One side of a drone's electronics bay needs a wall with a service opening. It stands between two 3 mm plates that are 38 mm apart. Take the middle of the wall's inner face as datum, x along the wall.

Both plates have slots 3.2 mm wide with a straight run of 24.2 mm and round ends, centred at x = ±38. Metal arm roots, open frames filled with foam where the wall meets them, close both ends and leave 170.9 mm between them at the inner face, a little more outside.

A service plug of up to 10 x 18 mm, long side upright, passes through at x = 62, mid-height. A 28 mm square foam pad closes that opening from inside and needs a flat rim. The wall carries no flight load, but must stay put in vibration and keep out spray. It should need no hardware of its own. We build 300 a year.

Nothing loads this wall, so it can be held by the plates alone. I rout it from 3 mm phenolic laminate, which fits the 3.2 mm slots.

The body is 170.4 x 37.9 mm. That leaves about 0.25 mm at each end and 0.1 mm in height, so the plates close without bending it. Two 24 mm tabs at x = ±38 reach through the plates and stop about 0.2 mm short of their outer faces.

A round cutter leaves a radius at the root of each tab, which would hold the plate off the wall. A 3 mm relief at each root removes it.

Left open, the reliefs would let spray in, though. Beside the tabs they leave eight half-round gaps, 3 mm wide and 1.5 mm high, right through the wall, and the slots' round ends open into them. Once the plates are screwed down, I therefore fill the reliefs and slot ends with neutral-cure silicone, wipe it flush over the tabs' ends to close the 0.2 mm of play beside them, and run a 3 mm bead of it round the outside of the wall, along both plates and both arm roots. That also closes the gaps at the ends and stops the wall from rattling in its slots.

The opening is 12 x 20 mm with 2 mm corners. It starts 6 mm beyond the tab and leaves 9 mm of wall above and below. The foam pad therefore has 4 mm of flat rim above and below, and 8 mm at each side.

The model, in FreeCAD:

```python
"""Port wall."""

import FreeCAD as App
import Part
from FreeCAD import Vector

PLATE_T = 3
BAY_LOW, BAY_HIGH = -21, 17  # facing sides of the lower and upper plate; only their distance counts here
BAY_H = BAY_HIGH - BAY_LOW
WALL_HALF = 85.2
TAB_X, TAB_L = 38, 24
PORT_AT = (62, 0)
PORT = (12, 20)


def centred_box(width, height, x=0, y=0):
    return Part.makeBox(width, height, PLATE_T, Vector(x - width / 2, y - height / 2, 0))


def make_side_wall():
    wall = centred_box(2 * WALL_HALF, BAY_H - 0.1)
    tabs = []
    reliefs = []
    for x in (TAB_X, -TAB_X):
        tabs.append(centred_box(TAB_L, BAY_H + 2 * PLATE_T - 0.4, x))
        # cutter reliefs at the tabs' roots, filled with silicone after assembly
        for sx in (-1, 1):
            for sy in (-1, 1):
                relief = Part.makeCylinder(1.5, PLATE_T)
                relief.rotate(Vector(0, 0, 0), Vector(0, 0, 1), 90 * sy)  # seam outside the wall
                relief.translate(Vector(x + sx * (TAB_L + 2.8) / 2, sy * (BAY_H - 0.1) / 2, 0))
                reliefs.append(relief)
    return wall.multiFuse(tabs).removeSplitter().cut(reliefs)


at = PORT_AT
size = PORT

port = centred_box(*size, *at)
port = port.makeFillet(2, [e for e in port.Edges if e.BoundBox.ZLength > PLATE_T / 2])

result = make_side_wall().cut(port)
Part.show(result)
```
